On a robotic mower, a gearmotor's steel shaft turns a wheel moulded in glass-filled nylon. This part joins the two. Distances run outward along the axle from the shaft's shoulder.

- Shaft: 12 mm round with two flats 9 mm apart, from 0 to about 20 mm. An M8 thread follows.
- Wheel: a hexagonal socket 24.2 mm across flats, from 3 to 22 mm.
- A washer 34 mm across and a nut close the stack at 22 mm. The wheel needs a face to bear on at 3 mm.
- Torque: 8 N m at a jam, in both directions, with frequent reversals.
- The nylon must not carry the pressure that the shaft's flats would put on it.
- Wet grass and dirt reach the joint.
- 20,000 a year.

Pressure decides this part. At 8 N m the shaft's narrow flats press with a peak of about 38 MPa (3 x 8000 / (2 x 20 x 3.97²)). Steel takes that; nylon under constant reversals would wear loose. A 24 mm hexagon spreads the same torque over six wide faces, and the wheel sees roughly 5 MPa, more near the corners because of the 0.2 mm of play.

The outside is a hexagon and the bore has two flats. Milling and broaching both on 20,000 pieces a year would cost far more than pressing them, so the hub is pressed and sintered steel, then steam blackened against rust. All its features lie along the pressing direction.

A flange 34 mm across and 3 mm thick gives the wheel its face. The bore is 0.06 mm over the shaft's size. A chamfer at its inner end leads it on to the shaft, and the hexagon's outer end is chamfered to find the wheel.

CAD program (CadQuery, mm):

```python
"""Drive hub."""

import math
import cadquery as cq

DRIVE_HUB_L = 22
DRIVE_HUB_AF = 24
SHAFT_D = 12
SHAFT_AF = 9


def d_section(plane, d, af):
    """A shaft's section with two flats."""
    x, y = math.sqrt(d**2 - af**2) / 2, af / 2
    return (
        plane.moveTo(-x, -y)
        .lineTo(x, -y)
        .threePointArc((d / 2, 0), (x, y))
        .lineTo(-x, y)
        .threePointArc((-d / 2, 0), (-x, -y))
        .close()
    )


def d_lead_in(d, af, mouth, size, land=0.2):
    """The chamfer at the mouth of a sintered bore with two flats; it ends in a land, for the punch."""
    more = land + abs(size)
    outer = d_section(cq.Workplane("XY", origin=(0, 0, mouth)), d + 2 * more, af + 2 * more)
    return d_section(outer.workplane(offset=size), d + 2 * land, af + 2 * land).loft(ruled=True)


def across_corners(af):
    return af / math.cos(math.radians(30))


# Takes the shaft's flats and turns the wheel by its hexagon
hub = cq.Workplane("XY").circle(17).extrude(3)
hub = hub.union(
    cq.Workplane("XY").polygon(6, across_corners(DRIVE_HUB_AF)).extrude(DRIVE_HUB_L - 0.8)
)
hub = hub.union(
    cq.Workplane("XY", origin=(0, 0, DRIVE_HUB_L - 0.8))
    .polygon(6, across_corners(DRIVE_HUB_AF - 0.4))
    .workplane(offset=0.8)
    .polygon(6, across_corners(DRIVE_HUB_AF - 2))
    .loft(ruled=True)
)
hub = hub.cut(d_section(cq.Workplane("XY"), SHAFT_D + 0.06, SHAFT_AF + 0.06).extrude(DRIVE_HUB_L))
hub = hub.cut(d_lead_in(SHAFT_D + 0.06, SHAFT_AF + 0.06, 0, 0.4))

result = hub
```
